Seen from behind, a drone's tail is a V. This part is the upper surface of its right panel.

Datum: spar line, where the panel's plane meets the fuselage's centre plane 2 mm above the fuselage's seam; x forward, s outboard, in mm. The panel rises at 37°.

- Leading edge: x = 105 at s = 50, 69 at s = 477. Trailing edge: −189 and −115. A 6 mm tip plate closes the end.
- Section: 4.6 % of the chord plus 1 mm above the chord plane at its highest, 40 % aft. The lower skin joins at the chord plane.
- The fuselage, half width and crown above the seam: 48 and 55.5 at x = 105; 42 and 48 at x = 0; 36 and 37.5 at x = −139. The panel comes off for transport.
- The control surface is hinged 50 mm ahead of the trailing edge along the whole panel.
- Glued under the skin: 6 mm plywood ribs at s = 54 to 60 and 290 to 296, and a spruce spar, 10 mm wide, just ahead of the hinge line.
- An M4 locking screw, 7.6 mm head, enters the spar tube at (0, 81). The tube's top is 7 mm above the chord plane.
- Air pressure about 2.2 kPa; sun and rain.
- 200 a year.

To save mass I keep the skin to 1.5 mm. It is vacuum-formed from ABS. Its curve is too shallow to stiffen it alone, so the ribs, the spar and the tip plate hold it in shape too, in fields up to 230 mm long. The longest field is too long for the air pressure. It is about 190 mm wide and curved to a radius of about 750 mm; with ABS at 2.2 GPa and hinged edges it buckles inward at about 1.5 kPa, short of 2.2. A third 6 mm rib must be glued in halfway, at s = 172 to 178, which raises that to about 4 kPa.

One routed outline does most of the fitting. The root edge follows the fuselage with 0.7 mm of clearance along the span, so the panel slides on and off without rubbing. The rear edge runs 0.8 mm ahead of the hinge line. The tip stops 0.1 mm short of the plate, for glue.

An 8.5 mm hole at (0, 81) lets the screw's 7.6 mm head sink through the skin and clamp on the spar tube. Tightening it therefore cannot crush the plastic. Nothing else passes through the skin, and any further opening would only let in rain, so this hole is the only one. It opens 57 mm² of the panel, and is taped over once the screw is tight. The model below shows only the skin, so it lacks the third rib.

CAD program (build123d, mm):

```python
"""Right upper tail skin. Drawn as the left one and mirrored at the end, so s runs along -y; z is up from the chord plane."""

import math
from collections import namedtuple
from functools import cache
from build123d import *

BOND, SEAM_BOND = 0.1, 0.16  # glue lines: on a face, and between trimmed skins
PLY = 6
HULL = [(-2125, 33, 33, 43), (-1800, 49, 57, 60), (-1400, 77, 87, 72), (-1050, 111, 114, 78), (-800, 137, 131, 82),
        (-500, 151, 143, 85), (-250, 149, 143, 77), (-62, 140, 139, 65), (0, 134, 135, 60)]
FULLNESS = {1: 2.25, -1: 3.2}  # superellipse power above and below the seam
LEAN = 0.035  # draft at the seam
Panel = namedtuple("Panel", "root tip nose tail wall upper lower")
TAIL_SIDE = ((0, 0), (0.008, 0.9), (0.03, 1.8), (0.08, 2.9), (0.16, 3.8), (0.27, 4.4), (0.4, 4.6), (0.55, 4.5), (0.68, 3.84))
TAIL = Panel(50, 477, (105, 69), (-189, -115), 1.5, TAIL_SIDE, TAIL_SIDE)
EDGE = 1  # half the thickness of a trailing edge
TAIL_ROOT, TAIL_ANGLE = (-1925, 0, 2), 37
SURFACE_CHORD = 50
HINGE_CLEAR = 0.8
TAIL_SPAR_D = 14
TAIL_SCREW_AT = 81
X, Y, Z = Vector(1, 0, 0), Vector(0, 1, 0), Vector(0, 0, 1)
Drill = namedtuple("Drill", "at along d depth tap ream", defaults=(False, False))


def spot(origin, z_dir, x_dir=None):
    """A place with its z along z_dir, and its x as near to x_dir as can be."""
    z = Vector(z_dir).normalized()
    x = Vector(x_dir) if x_dir else (X if abs(z.X) < 0.9 else Y)
    return Location(Plane(Vector(origin), x_dir=x - z * x.dot(z), z_dir=z))


def point(place, x=0, y=0, z=0):
    return (place * Pos(x, y, z)).position


def way(place, direction):
    return point(place, *direction) - place.position


def drills(holes):
    return [Solid.make_cylinder(h.d / 2, h.depth, Plane(spot(h.at, h.along))) for h in holes]


def hole_along(place, d, before, after):
    """A hole that enters against the z of a place."""
    return Drill(point(place, z=before), way(place, -Z), d, before + after)


def smooth(rows, x):
    """The row at x on a smooth curve through the given rows."""
    k = max(0, min(len(rows) - 2, sum(r[0] <= x for r in rows) - 1))
    a, b = rows[k:k + 2]
    h = b[0] - a[0]
    t = (x - a[0]) / h

    def slope(j, i):
        p, q = rows[max(j - 1, 0)], rows[min(j + 1, len(rows) - 1)]
        return (q[i] - p[i]) / (q[0] - p[0])

    return [(1 + 2 * t) * (1 - t) ** 2 * a[i] + t * (1 - t) ** 2 * h * slope(k, i) + t * t * (3 - 2 * t) * b[i] + t * t * (t - 1) * h * slope(k + 1, i)
            for i in range(1, len(a))]


def steps(a, b, count):
    return [a + (b - a) * k / (count - 1) for k in range(count)]


def curve(points, start, end):
    ways = [start.normalized() * (points[1] - points[0]).length, end.normalized() * (points[-1] - points[-2]).length]
    return Edge.make_spline(points, ways, parameters=list(range(len(points))), scale=False)


def lines(*points):
    return [Edge.make_line(a, b) for a, b in zip(points, points[1:])]


def half_width(x, z):
    side = 1 if z > 0 else -1
    w, crown, keel = smooth(HULL, x)
    return (w - LEAN * abs(z)) * max(1 - (abs(z) / (crown if z > 0 else keel)) ** FULLNESS[side], 0) ** (1 / FULLNESS[side])


def seam(side):
    """The halves of a skin leave room for the solvent cement at their parting; what is kept lies above this plane."""
    return Plane((0, 0, side * SEAM_BOND / 2), z_dir=(0, 0, side))


def edges_at(panel, s):
    """x of the leading and the trailing edge at a station."""
    t = (s - panel.root) / (panel.tip - panel.root)
    return [a + (b - a) * t for a, b in (panel.nose, panel.tail)]


def aft_slope(table):
    return table[-1][1] / 100 / (1 - table[-1][0])


def foil_points(panel, s, side, inset=0, swell=1, ends=None):
    """One side of a section from the leading edge to where it runs straight, and the end of that straight."""
    nose, tail = ends or edges_at(panel, s)
    table, chord = panel.upper if side > 0 else panel.lower, nose - tail
    slope = aft_slope(table) * swell
    outer = [Vector(nose - f * chord, s, side * (h * swell * chord / 100 + EDGE * min(1, (f / 0.08) ** 0.5))) for f, h in table]
    normals = [-X, *(Y.cross((b - a).normalized() + (c - b).normalized()).normalized() * -side for a, b, c in zip(outer, outer[1:], outer[2:])),
               Vector(slope, 0, -side).normalized()]
    drop = inset * math.hypot(1, slope) - EDGE
    end = Vector(tail + drop / slope, s, 0) if drop > 0 else Vector(tail, s, -side * drop)
    return [p + n * inset for p, n in zip(outer, normals)], end


def foil_edges(panel, s, side, inset=0, **shape):
    points, end = foil_points(panel, s, side, inset, **shape)
    return [curve(points, Z * side, end - points[-1]), Edge.make_line(points[-1], end)]


def foil_height(panel, s, x, side, inset=0):
    points, end = foil_points(panel, s, side, inset)
    for a, b in zip(points, [*points[1:], end]):
        if b.X <= x <= a.X:
            return a.Z + (b.Z - a.Z) * (x - a.X) / (b.X - a.X)
    return 0


@cache
def panel_skin(panel, side, root, tip):
    sections = []
    for s in (root, tip):
        outer, inner = foil_edges(panel, s, side), foil_edges(panel, s, side, panel.wall)
        tail = outer[1] @ 1
        sections.append(Wire([*outer, *lines(tail, Vector(tail.X, s, 0), inner[1] @ 1), *inner, *lines(inner[0] @ 0, outer[0] @ 0)]))
    return Solid.make_loft(sections, ruled=True)


def hinge_frame(panel, s):
    """On the hinge axis at a station: y along it, x forward in the middle plane of the surface."""
    along = Vector(panel.tail[1] - panel.tail[0], panel.tip - panel.root).normalized()
    forward = (along.cross(Z) + Z * (aft_slope(panel.upper) - aft_slope(panel.lower)) / 2).normalized()
    origin = Vector(edges_at(panel, s)[1], s, 0) + forward * SURFACE_CHORD
    return spot(origin + along * ((s - origin.Y) / along.Y), forward.cross(along), forward)


def clear_of_hull(x, heights):
    """The first station of the tail panel at which a skin is outside the fuselage."""
    s = 30
    while any((p := point(TAIL_PLACE, x, s - 0.7, z)).Y < half_width(p.X, p.Z) for z in heights):
        s += 0.2
    return s


@cache
def tail_skin_plan(side):
    """The outline that is routed: along the fuselage, then out along the hinge line."""
    nose = edges_at(TAIL, TAIL.root)[0]
    hinge = [point(hinge_frame(TAIL, s), HINGE_CLEAR) for s in (TAIL.root - 12, TAIL.tip + 10)]
    xs = steps(nose + 12, hinge[0].X, 7)
    root = [Vector(x, clear_of_hull(x, [0] if x > nose else [foil_height(TAIL, TAIL.root, x, side, i) for i in (0, TAIL.wall)])) for x in xs]
    root[-1] = point(hinge_frame(TAIL, root[-1].Y), HINGE_CLEAR)
    return Face(Wire([Edge.make_spline(root), *lines(root[-1], hinge[1], Vector(nose + 12, hinge[1].Y), root[0])]))


def tail_skin_holes():
    return [hole_along(TAIL_PLACE.inverse() * TAIL_SCREW, 8.5, 12, 0)]


def tail_skin(side):
    with BuildPart() as skin:
        extrude(tail_skin_plan(side), amount=40, both=True)
        add(panel_skin(TAIL, side, TAIL.root - 25, TAIL.tip - PLY - BOND), mode=Mode.INTERSECT)
        split(bisect_by=seam(side))
        if side > 0:
            add(drills(tail_skin_holes()), mode=Mode.SUBTRACT)
    return skin.part


@cache
def make_left_upper_tail_skin():
    return tail_skin(1)


TAIL_PLACE = Pos(*TAIL_ROOT) * Rot(TAIL_ANGLE, 0, 0)
TAIL_SCREW = TAIL_PLACE * Pos(0, TAIL_SCREW_AT, TAIL_SPAR_D / 2)
part = make_left_upper_tail_skin()

with BuildPart() as image:
    add(part.mirror(Plane.XZ))

result = image.part
```
